This piece joins a rear castor to its suspension lever on a warehouse robot. Take the pivot axis, which runs across the robot, as datum, with distances out from the robot's centre line. The castor's 80 × 100 mm top plate, 100 across, sits 32 mm above the axis, centred 102 mm behind it and 208 mm out, with M8 screws at 60 × 80 mm. A pivot eye, 160 to 175 mm out, is welded below. The upright lever's inner face is 307 mm out. Between them a frame wall, 296 to 304 mm out, has a notch open to the rear, reaching 22 mm ahead of the axis and from 22 to 56 mm above it. A deck 48 mm above the axis, from 10 to 62 mm ahead, must stop the castor's droop at about 5° when the robot is hoisted; a cross wall stands 54 mm ahead. The wheel pushes up with 3.5 kN, 137 mm behind the axis. 2,000 a year.

All of the castor's moment, 3.5 kN × 137 mm = 480 N m, has to twist its way through the notch to the lever. A flat S355 plate 12 mm thick does it. It passes the notch with 10 mm below and 12 mm above for the swing, and takes the M8 threads directly.

The seam on the lever is 82 mm long. A hollow of 25 mm radius in the back edge narrows the plate to 77 mm just before it, so that the stress eases off at the seam's end. There the twist gives 480,000 / (0.3 × 77 × 12²) = 144 MPa, against about 205 MPa at yield in shear.

A tongue reaches 46 mm ahead of the axis, under the deck. With 4 mm of room above it, it stops the droop at 5°. The plate is laser-cut and tapped.

CAD program (FreeCAD, mm):

```python
"""Bogie plate. Carries a rear caster, and reaches through the notch in the frame wall to its lever; the tongue lies under the deck.

x points forward, with the pivot axis at x = -290; y is the distance out from the robot's centre line; z = 0 is the plate's underside, 32 above the axis.
"""

import FreeCAD as App
import Part
from FreeCAD import Vector

MEDIUM = 8
THICK = 12
RAIL_Y = 296
REAR_CASTER = (-392, 208)
CASTER_BOLTS, CASTER_PLATE, CASTER_EYE = (60, 80), (80, 100), 50
LUG_PLAY = 3
ARM_Y = RAIL_Y + MEDIUM + LUG_PLAY  # inner face of the lever
BOGIE_X = (-358, -276)
BOGIE_TONGUE = (-244, 154, 184)
BOGIE_WAIST, BOGIE_WAIST_R = (-345, 266), 25  # hollow in the back edge of a bogie's plate, which eases the end of the seam
SIDES = (1, -1)


def grid(spacing, centre=(0, 0)):
    """The corners of a bolt pattern; a spacing of 0 gives a pair."""
    return sorted({(centre[0] + i * spacing[0] / 2, centre[1] + j * spacing[1] / 2) for i in SIDES for j in SIDES})


def holes(points, d, top=150, depth=300):
    """Cylinders along z to cut as holes, through unless top and depth are given."""
    return [Part.makeCylinder(d / 2, depth, Vector(x, y, top - depth)) for x, y in points]


BOGIE_M8 = grid(CASTER_BOLTS, REAR_CASTER)

(x, y), (length, width), (back, front), (tip, inner, outer) = REAR_CASTER, CASTER_PLATE, BOGIE_X, BOGIE_TONGUE
points = [(x - length / 2, inner), (tip, inner), (tip, outer), (front, outer), (front, ARM_Y), (back, ARM_Y), BOGIE_WAIST, (x - length / 2, y + width / 2)]
outline = Part.makePolygon([Vector(px, py, 0) for px, py in points + points[:1]])
plate = Part.Face(outline).extrude(Vector(0, 0, THICK))

corners = [e for e in plate.Edges if e.BoundBox.ZLength > THICK / 2 and e.CenterOfMass.y < BOGIE_WAIST[1] - 1]
plate = plate.makeFillet(8, corners)
waist = [e for e in plate.Edges if e.CenterOfMass.distanceToPoint(Vector(*BOGIE_WAIST, THICK / 2)) < 0.01]
plate = plate.makeFillet(BOGIE_WAIST_R, waist)

result = plate.cut(holes([REAR_CASTER], CASTER_EYE) + holes(BOGIE_M8, 8))
Part.show(result)
```
